The idler roller of a small conveyor turns on a fixed axle. We need the piece that holds a bearing in each end of its tube.

The tube is bored 65.00 mm, 19 mm deep from its end face. Its wall there is 2 mm, and its steel yields at 355 MPa. Further in, its bore is 64 mm. The bearing is a sealed 6004 with C3 clearance, 20 x 42 x 12 mm, and lies from 7 to 19 mm inside the tube's end. Its outer ring turns with the roller. The axle is 20 mm thick from the bearing outward, and a 25 mm collar stops the bearing on its inner side, with 0.15 mm of end play.

The bearing must not walk out of the tube, and it has to keep its running clearance. It carries 850 N. No torque passes except the bearing's own drag. The hall is dusty. Quantity: 1,200 a year.

Because the outer ring turns, it has to be held tight. The bore is 41.99 mm, 0.01 mm under the bearing, and 12 mm deep. It opens toward the roller's middle, so the bearing is pressed in from there. On the outer side a 4 mm lip stops it from walking out, and the axle's collar holds it from the other side.

The fit in the tube is a compromise. Too much squeeze would pass through to the bearing and take its clearance. With no drive torque to carry, 0.03 mm of interference is enough. The tube sees at most 0.03 / 65 x 210,000 = 97 MPa. The 11.5 mm of steel between the two fits doesn't keep all of the squeeze from the bearing: the tube presses on the cup with about 5 MPa, which closes the bearing's bore by 0.0035 mm. With the bearing's own 0.01 mm that makes 0.0135 mm, and about three quarters of it, 0.010 mm, comes off the clearance. A 6004 with C3 has 0.013 to 0.028 mm, so 0.003 to 0.018 mm is left. With 0.06 mm of interference the tube would press with about 10 MPa and close the bearing's bore by 0.007 mm, 0.013 mm would come off the clearance, and the tightest bearing would keep none. At 0.03 mm and a friction of 0.1 the cup still holds 1.5 kN along the tube and 50 N m, far more than the bearing's drag. Neither fit may come out tighter than that.

The cup is turned from C45, 65.03 mm in diameter and 16 mm long, with a lead 1 mm long and 0.3 mm deep to start it. Its end face stops on the 0.5 mm step at the bottom of the tube's bore and bears on 0.2 mm of it all round. That is 43 mm2, which takes 15 kN before the tube yields, ten times the 1.5 kN that the fit asks of the press. A 1 mm chamfer would pass the step: the cup could go almost 0.5 mm too deep, and once the two cups together are 0.3 mm too deep, the axle's collars take the press's force through the balls. The cup is pressed in with a hollow punch that enters the tube and clears the axle. The lip's 34 mm hole clears the axle by 7 mm all round.

The model, in CadQuery:

```python
"""Idler cup. Z points out of the tube; z = 0 is the cup's outer face, 3 mm inside the tube's end."""

import cadquery as cq

PLUG_D = 65
PLUG_L = 16
BEARING = (20, 27, 42, 12)  # 6004, sealed, with C3 clearance: bore, inner ring, outside, width
BEARING_FIT = 0.01  # the ring that turns is so tight; the one that stands still slides


def spun(*points):
    """Half a section of (radius, z) points, to revolve about Z."""
    return cq.Workplane("XZ").polyline(points).close()


CUP_R = PLUG_D / 2 + 0.015  # 0.03 tight on the diameter, which leaves the tightest bearing some play; 0.06 would take it all
LEAD = 0.3  # depth of the lead, less than the tube's 0.5 step, so that the cup stops there

seat, floor = (BEARING[2] - BEARING_FIT) / 2, BEARING[3] - PLUG_L
cup = spun(
    (seat + 0.5, -PLUG_L),
    (CUP_R - LEAD, -PLUG_L),
    (CUP_R, 1 - PLUG_L),
    (CUP_R, 0),
    (17, 0),
    (17, floor),
    (seat, floor),
    (seat, 0.5 - PLUG_L),
).revolve(360, (0, 0, 0), (0, 1, 0))

result = cup
```
